Design the rib that stiffens a sliding jaw under one of its two guides. Its datum is the corner where the horizontal carriage plate meets the back of a 90 mm deep finger bar hanging from it. Two guide blocks sit on the plate directly above the rib, centred 94 and 294 mm inward from the corner, with steel bodies 58 mm long. Clamping bricks loads them with 8 kN each in opposite directions. M8 threads are tapped right through the bar in front of the rib, 27 and 73 mm below the plate. The two plates are already welded together in the corner. A gripper has four ribs, so 240 a year.

The two block forces make a moment of 8 kN × 200 mm = 1.6 kN m at the outer block, falling to nothing at the inner one. The rib follows that: 97 mm deep from the bar to 110 mm inward, then tapering to 14 mm at its tail. It is 322 mm long, so it reaches under all but the last millimetre of the inner block's steel body.

It is 16 mm S355, laser-cut. Counting the rib alone, without the plate's help, the stress peaks near 77 MPa about halfway down the taper.

The depth carries it 7 mm below the bar, which leaves an edge to weld round. A 7 mm clipped corner clears the weld already there.

Two 10 mm holes, 7 mm deep, are drilled in the front edge before welding. The taps for the finger screws run out into them instead of striking the rib.

The model, in CadQuery:

```python
"""Rib. Stands under both blocks of one guide. The origin is in the corner between carriage plate and finger bar.
It is drawn lying on its side: Y points up to the plate, X outward to the bar, and z = 0 is one side face."""

import math
import cadquery as cq

ROOT_SCREW_Z = (304, 350)
BEAM_H = 162
BEAM_Z = 215
RIB_L, RIB_H, RIB_T, RIB_TOE, RIB_TAIL, RIB_CLIP = 322, 97, 16, 110, 14, 7
RUN_OUT_D, RUN_OUT_DEPTH = 10, 7
CARRIAGE_Z = BEAM_Z + BEAM_H

r = RUN_OUT_D / 2
run_out = (  # for the tap that goes through the finger bar
    cq.Workplane("XY")
    .polyline([(0, 0), (0, r), (-RUN_OUT_DEPTH, r), (-RUN_OUT_DEPTH - r / math.tan(math.radians(59)), 0)])
    .close()
    .revolve(360, (0, 0, 0), (1, 0, 0))
)
rib = (  # the clipped corner clears the bar's weld
    cq.Workplane("XY")
    .polyline([(-RIB_CLIP, 0), (-RIB_L, 0), (-RIB_L, -RIB_TAIL), (-RIB_TOE, -RIB_H), (0, -RIB_H), (0, -RIB_CLIP)])
    .close()
    .extrude(RIB_T)
)
for z in ROOT_SCREW_Z:
    rib = rib.cut(run_out.translate((0, z - CARRIAGE_Z, RIB_T / 2)))

result = rib
```
